Inside a crawler's camera, a slip ring's rotor has to turn with the housing. Your part links the two. Distances run forward along the roll axis from the collar's flange face.
- Collar: turns with the housing; its 38 mm spigot is bare from 4 to 11.3 mm.
- Fixed gear, not to be touched: 28 mm over its teeth, ending at 16.3 mm.
- Rotor: 5 mm in diameter, with two flats 3 mm apart from 16.5 to 20 mm. Its wires leave forward.
- Pinion: 10 mm across, 18 mm off the axis, from 12.7 to 15.9 mm; it keeps its place relative to you.
- Housing room: 42 × 46 mm, corners of 4.5 mm radius.

The rotor's drag is slight, at 5 turns a minute and in dry gas. The fitter must see the flats engage. We make 200 a year.

It must start on a ring, step over a gear and reach back to the axis, all with hardly any load. That shape is awkward to mill and simple to print, so it is of PA12 from powder, which needs no tool for 200 a year.

The ring is 38.3 mm inside, which leaves 0.15 mm a side for adhesive on the spigot. It is 41 mm outside and so turns into the 42 mm room at any angle, and it ends 1.4 mm behind the pinion. The leg, though, would hit the pinion if it stood within 30° of it, and the round spigot doesn't set its angle. The fitter must therefore glue the ring with its leg 105° clockwise from the pinion's place, seen from the front. One leg, 7 mm wide, runs forward 2.6 mm outside the gear's teeth. From it a 2 mm arm crosses 1.2 mm ahead of the gear to the axis.

The arm ends in an open fork 3.2 mm wide, 0.2 mm more than the rotor's flats, so that small errors of centring don't load the slip ring's bearings. That is 0.1 mm a side, and the ring can sit 0.15 mm off centre on the spigot, so the fitter centres the fork on the flats before the adhesive sets. With only one leg, the fitter can see the flats and the wires have free way.

CAD program (FreeCAD, mm):

```python
"""Rotor driver. A ring on the roll collar's spigot. Its fork reaches over the roll gear and turns the slip ring's rotor by two flats."""

import FreeCAD as App
import Part
from FreeCAD import Vector

BACK_T = 4
SPIGOT_R = 19
ROTOR_FLATS = 3
DRIVER_X = 17.5
DRIVER_T = 2
ROLL_SHOULDER = -4
SNAP_W = 1.3
ROLL_BEARINGS = (ROLL_SHOULDER, ROLL_SHOULDER + 7 + SNAP_W)
ROLL_GEAR_X = ROLL_BEARINGS[1] + 7


def block(x0, x1, y0, y1, z0, z1):
    """A pad or pocket between limits."""
    return Part.makeBox(x1 - x0, y1 - y0, z1 - z0, Vector(x0, y0, z0))


def sleeve(bore, outside, z0, z1):
    """A ring about z."""
    base = Vector(0, 0, z0)
    return Part.makeCylinder(outside / 2, z1 - z0, base).cut(Part.makeCylinder(bore / 2, z1 - z0, base))


inside, outside, half, top = SPIGOT_R + 0.15, SPIGOT_R + 1.5, 3.5, DRIVER_X + DRIVER_T
driver = sleeve(2 * inside, 2 * outside, BACK_T + 0.8, ROLL_GEAR_X).Solids[0]
bore_edges = [
    e for e in driver.Edges
    if isinstance(e.Curve, Part.Circle)
    and abs(e.Curve.Radius - inside) < 1e-4
    and abs(e.Curve.Center.z - (BACK_T + 0.8)) < 1e-4
]
driver = driver.makeChamfer(0.3, bore_edges)
driver = driver.multiFuse([
    block(SPIGOT_R - 2.4, outside - 0.4, -half, half, ROLL_GEAR_X, top),
    block(-2.5, SPIGOT_R, -half, half, DRIVER_X, top),
]).removeSplitter()
driver = driver.cut(block(-2.5, 3, -ROTOR_FLATS / 2 - 0.1, ROTOR_FLATS / 2 + 0.1, DRIVER_X, top))

result = driver.removeSplitter()
Part.show(result)
```
